The gripping face at the tip of a robot's jaw has to lie flat on the work at any opening. It turns on an M3 screw through the tip, parallel to the jaw's own pivot, and its face belongs 15 mm from that screw, where the two pads meet when shut. The jaw is 19 mm thick there, and a spring washer, 1.1 mm high when free and pressed to 0.7 mm, goes on each side, so that friction keeps the pad where it was left. A screw head 5.7 mm across stands 1.65 mm proud of each side of the jaw, 17 mm from the pad's screw: 15 mm further from the face and 8 mm toward the jaw's pivot. The pad must turn by at least 45 degrees either way. It presses with 6 N on objects of up to 80 g, and users may want to fit softer faces. 600 a year, indoors.

A U of 2 mm 5052 aluminium straddles the jaw, cut flat and folded twice; the second leg needs a gooseneck punch to clear the first. The legs stand 20.4 mm apart inside: the jaw's 19 plus two washers at 0.7. That height keeps the washers pressed, and their friction holds the pad.

The face is 27.5 mm long. When one end touches first, 6 N at 13.75 mm gives 82 N mm to turn the pad flat. The 3.2 mm pivot holes lie 15 mm from the face.

Beyond a shoulder the legs taper to 10 mm and end 4.5 mm past the holes. Full-width legs would meet the jaw's screw heads sooner; tapered, they let the pad turn by 78 degrees one way and 134 the other. Two 3 mm holes in the face, 17 apart, take a softer lining or special fingers.

The part in build123d (millimetres):

```python
"""Jaw pad. Origin in the middle of the gripping face."""

import math
from build123d import *

SHEET = 2  # thickness
BEND_R = 2
BEND = BEND_R + SHEET  # outside radius
M3_CLOSE = 3.2
SPARE_SMALL = 3
JAW_GAP = 15
WAVE_GAP = 0.7
JAW_OUT = JAW_GAP / 2 + SHEET
PAD_IN = JAW_OUT + WAVE_GAP
PAD_Y = 15
PAD_L = 27.5
PAD_SHOULDER = 9.5
PAD_END = 19.5
PAD_END_W = 10
PAD_HOLES = 17
Y = Vector(0, 1, 0)
Z = Vector(0, 0, 1)


def polar(r, angle):
    return r * math.cos(math.radians(angle)), r * math.sin(math.radians(angle))


def outline(*corners):
    """A polygon; a third number rounds that corner."""
    if sum(a[0] * b[1] - b[0] * a[1] for a, b in zip(corners, corners[1:] + corners[:1])) < 0:
        corners = corners[::-1]
    with BuildSketch() as shape:
        Polygon(*[c[:2] for c in corners], align=None)
        for x, y, r in (c for c in corners if len(c) == 3):
            fillet(shape.vertices().sort_by_distance((x, y, 0))[0], r)
    return shape.sketch


def holes(d, *centres):
    with BuildSketch() as shape:
        with Locations(*centres):
            Circle(d / 2)
    return shape.sketch


def bend(start, end, first, last, t=SHEET, r=BEND_R):
    """A bend in sheet about the line from start to end, between two outward normals."""
    run, turn = Vector(end) - Vector(start), first.get_angle(last)
    with BuildPart() as piece:
        with BuildSketch(Plane(start, x_dir=first, z_dir=first.cross(last))):
            Circle(r + t)
            Circle(r, mode=Mode.SUBTRACT)
            Polygon((0, 0), (3 * (r + t), 0), polar(3 * (r + t), turn), align=None, mode=Mode.INTERSECT)
        extrude(amount=run.length, dir=run.normalized())
    return piece.part


def wall(y):
    """The x-z plane at y; its sketches extrude toward -y."""
    return Plane.XZ.offset(-y)


half, flat = PAD_L / 2, PAD_IN - BEND_R
with BuildPart() as pad:
    with BuildSketch(wall(SHEET)):
        Rectangle(PAD_L, 2 * flat)
        add(holes(SPARE_SMALL, (-PAD_HOLES / 2, 0), (PAD_HOLES / 2, 0)), mode=Mode.SUBTRACT)
    with BuildSketch(Plane.XY.offset(PAD_IN), Plane.XY.offset(-PAD_IN - SHEET)):
        edge = [(half, BEND), (half, PAD_SHOULDER), (PAD_END_W / 2, PAD_END, 3)]
        add(outline(*edge, *[(-x, *rest) for x, *rest in reversed(edge)]))
        add(holes(M3_CLOSE, (0, PAD_Y)), mode=Mode.SUBTRACT)
    extrude(amount=SHEET)
    for s in (-1, 1):
        add(bend((-half, BEND, s * flat), (half, BEND, s * flat), -Y, Z * s))

result = pad.part
```
